A garage parts washer needs the floor, front wall and rear wall of its tank, to hold 91 L of water-based cleaner in daily use and at least 130 L to the rim, with 25 kg of parts soaking on the floor. Measured from the centre of the tank's underside, two 1.2 mm end walls, 521.6 mm wide, have their outer faces 549 mm to the left and right and their rims 267 mm up, turned 13 mm outward; the drain port's 26 mm pilot enters 360 mm to the right and 60 mm to the rear, and legs carry the floor at its four corners. The closed lid rests on the rim, with 1,127.6 x 553.6 mm inside its skirt; we need 3,000 a year, and have no press that could form a tank in one piece.

Floor and long walls are one sheet of 1.2 mm DC01, laser-cut and folded, so the long lower edges are bends and need no weld. If the end walls were folded from the same blank, finished rims would be in the way of the last bends; the ends therefore stay open for separate walls.

With those in place the inside measures 1,095.6 x 521.6 x 265.8 mm, which is 152 L. The working 91 L stands 159 mm deep.

The top edges turn out 13 mm and down 6.5 mm. This stiffens the free edges and leaves 1.8 mm to the lid's skirt at front and rear. The lips run on 11.6 mm past each end, to close the corners under the end walls' rims.

The only hole is 26.2 mm wide, for the drain's pilot, so no screw can leak. Powder, 80 microns thick, goes on after welding and protects the seams too.

The model, in FreeCAD:

```python
"""Tank shell. Floor and long walls; the lips of their rims run on to close the corners."""

import FreeCAD as App
import Part
from FreeCAD import Vector

THIN = 1.2
CORNER_GAP, RELIEF = 0.2, 2.5 * THIN
TANK_L = 1098
TANK_H = 267
TANK_W = 524
RIM = 13
RIM_LIP = 6.5
DRAIN = (360, 60)
BOSS_PILOT = 26


def strip(points, t=THIN):
    """Section of a sheet with square bends, from the corners of its centre line."""
    normal = Vector(1, 0, 0)
    points = [Vector(0, u, v) for u, v in points]
    first = (points[1] - points[0]).normalize()
    last = (points[-1] - points[-2]).normalize()
    edges, starts, ends = [], [], []
    for side in (t / 2, -t / 2):
        start = points[0] + normal.cross(first) * side
        starts.append(start)
        for before, corner, after in zip(points, points[1:], points[2:]):
            back = (before - corner).normalize()
            ahead = (after - corner).normalize()
            bend_start = corner + back * (1.5 * t) - normal.cross(back) * side
            bend_end = corner + ahead * (1.5 * t) + normal.cross(ahead) * side
            centre = corner + (back + ahead) * (1.5 * t)
            middle = centre - (back + ahead).normalize() * (bend_start - centre).Length
            edges.append(Part.LineSegment(start, bend_start).toShape())
            edges.append(Part.Arc(bend_start, middle, bend_end).toShape())
            start = bend_end
        end = points[-1] + normal.cross(last) * side
        edges.append(Part.LineSegment(start, end).toShape())
        ends.append(end)
    edges.append(Part.LineSegment(*starts).toShape())
    edges.append(Part.LineSegment(*ends).toShape())
    return Part.Face(Part.Wire(Part.sortEdges(edges)[0]))


def channel(width, depth, t=THIN, brim=0, lip=0):
    """U section that stands on its web, by its outside sizes; with a brim, a hat section, whose edges may turn down as lips."""
    x, top, edge = (width - t) / 2, depth - t / 2, width / 2 + brim
    rim = [(edge - t / 2, top), (edge - t / 2, depth - lip)] if lip else [(edge, top)]
    half = [(x, t / 2), (x, top), *rim] if brim else [(x, t / 2), (x, depth)]
    return strip([(-u, v) for u, v in reversed(half)] + half, t)


section = channel(TANK_W, TANK_H, brim=RIM, lip=RIM_LIP)
shell = section.translated(Vector(-TANK_L / 2, 0, 0)).extrude(Vector(TANK_L, 0, 0))

lip_length = TANK_L + 2 * (RIM - THIN - CORNER_GAP)
lips = [
    Part.makeBox(lip_length, THIN, RIM_LIP - RELIEF,
                 Vector(-lip_length / 2, y - THIN / 2, TANK_H - RIM_LIP))
    for y in (-(TANK_W + 2 * RIM - THIN) / 2, (TANK_W + 2 * RIM - THIN) / 2)
]
shell = shell.multiFuse(lips).removeSplitter()

shell = shell.cut(Part.makeCylinder(BOSS_PILOT / 2 + 0.1, 3 * THIN, Vector(*DRAIN, -THIN)))

result = shell
Part.show(result)
```
